Seal wanted for the joint between the front frame and rear housing of an instrument's control panel. Both are plastic, and the target is IP65. Measure from the lower left corner, seen from the front.

The outline is 156.3 mm wide. It is 91.5 high up to x = 107.1, and 98.4 from there on. Corners have a 4.5 mm radius, the step 2.5 outside and 1 inside. The frame's wall is 2 mm thick at the joint and the housing's 2.2, both along the outline.

Six M2 screws, put in from the front through the frame into blind inserts in the housing, stand at (4.8, 4.7), (102.6, 4.7), (151.4, 4.7), (4.8, 86.7), (102.6, 86.7) and (151.4, 93.6). Round each, a 5 mm stop on the frame holds the joint 0.5 mm open. The screws' bosses join the walls and reach 3 mm inward from each screw. Water can come in along the screws, so they must lie outside the sealed room. We make 3,000 panels a year.

Six small screws in plastic can't press a hard seal evenly, so this is closed-cell foam, 0.75 mm thick. The stops leave 0.5, a squeeze of one third.

The band follows the outline from 0.1 to 3.2 mm inside it. All but the outer 0.1 mm of the walls bears on it, and nothing shows outside.

At each screw the band widens to 4.2 mm inward from the screw's centre, with a 5.2 mm hole for the stop. Foam therefore passes on the inner side of every screw, and water that follows a screw meets the seal before the room. This is the weak place: the foam there is 1.6 mm wide, but the boss reaches only 3 mm, so just 0.4 mm of it is squeezed. The screws need neutral-cure silicone under their heads as well. On the threads it would not help: the water leaves the screw at the joint, before it gets to them.

The six holes also place the limp ring. It is laid on the housing with each hole centred on its insert, and the frame's stops enter them as the panel is closed; at 0.5 mm high they can't carry it. A steel-rule die cuts outline, opening and holes in one stroke.

The model, in FreeCAD:

```python
"""Panel gasket, seen from the front: x right, y up. The lower left corner of the panel's outline is at (-66.8, -72.2); z = 0 lies on the housing."""

import math
import FreeCAD as App
import Part
from FreeCAD import Vector


def slope(angle):
    return math.tan(math.radians(angle))


UP = Vector(0, 0, 1)
GASKET_T = 0.75
SHEET_DRAFT = 1
PANEL_LEFT, PANEL_STEP, PANEL_RIGHT, PANEL_LOW, SCREEN_TOP, KEYPAD_TOP = -66.8, 40.3, 89.5, -72.2, 19.3, 26.2
PANEL_BOLTS = [(-62, 14.5), (35.8, 14.5), (84.6, 21.4), (-62, -67.5), (35.8, -67.5), (84.6, -67.5)]
PANEL_STOP_D = 5


def rod(places, d, z0, z1):
    return [Part.makeCylinder(d / 2, abs(z1 - z0), Vector(x, y, min(z0, z1))) for x, y in places]


def grown(box, by):
    return box[0] - by, box[1] + by, box[2] - by, box[3] + by


def oblong(box, r, z):
    """Wire of the rectangle (x0, x1, y0, y1) with corner radius r."""
    x0, x1, y0, y1 = box
    return outline([(x0, y0), (x1, y0), (x1, y1), (x0, y1)], [r] * 4, z)


def outline(points, radii, z):
    """Wire of a polygon with square corners, with a radius for each."""
    points = [Vector(x, y, z) for x, y in points]
    corners = []
    for a, b, c, r in zip(points[-1:] + points[:-1], points, points[1:] + points[:1], radii):
        u, v = (a - b).normalize(), (c - b).normalize()
        middle = b + (u + v) * (r * (1 - math.sqrt(0.5)))
        corners.append((b + u * r, middle, b + v * r))
    edges = []
    for corner, following in zip(corners, corners[1:] + corners[:1]):
        edges.append(Part.Arc(*corner).toShape())
        edges.append(Part.LineSegment(corner[2], following[0]).toShape())
    return Part.Wire(edges)


def inset(points, by):
    """An anticlockwise polygon with every side moved inward."""
    moved = []
    for a, b, c in zip(points[-1:] + points[:-1], points, points[1:] + points[:1]):
        m, n = (UP.cross((Vector(*q, 0) - Vector(*p, 0)).normalize()) for p, q in ((a, b), (b, c)))
        corner = Vector(*b, 0) + (m + n) * (by / (1 + m.dot(n)))
        moved.append((corner.x, corner.y))
    return moved


def pad(box, r, root, tip, draft=SHEET_DRAFT):
    """A drafted block; box and r are those of the tip."""
    more = abs(tip - root) * slope(draft)
    return Part.makeLoft([oblong(grown(box, more), r + more, root), oblong(box, r, tip)], True, True)


def panel_outline(z, by=0.0):
    points = [(PANEL_LEFT, PANEL_LOW), (PANEL_RIGHT, PANEL_LOW), (PANEL_RIGHT, KEYPAD_TOP), (PANEL_STEP, KEYPAD_TOP), (PANEL_STEP, SCREEN_TOP), (PANEL_LEFT, SCREEN_TOP)]
    r = max(4.5 - by, 1)
    return Part.Face(outline(inset(points, by), (r, r, r, max(2.5 - by, 0.8), 1 + by, r), z))


def panel_bosses(opening, root, tip, reach):
    """Takes a block round each of the six screws, run out past the nearest edges, out of the opening, so that foam stays there."""
    blocks = []
    for x, y in PANEL_BOLTS:
        x0, x1 = x - (10 if x < PANEL_LEFT + 10 else reach), x + (10 if x > PANEL_RIGHT - 10 else reach)
        blocks.append(pad((x0, x1, y - (10 if y < 0 else reach), y + (reach if y < 0 else 6)), 2.5, root, tip))
    return opening.cut(blocks)


opening = panel_outline(0, 3.2).extrude(UP * GASKET_T)
opening = panel_bosses(opening, GASKET_T, 0, 4.2)

gasket = panel_outline(0, 0.1).extrude(UP * GASKET_T)
gasket = gasket.cut(opening)
gasket = gasket.cut(rod(PANEL_BOLTS, PANEL_STOP_D + 0.2, 0, GASKET_T))

result = gasket.removeSplitter()
Part.show(result)
```
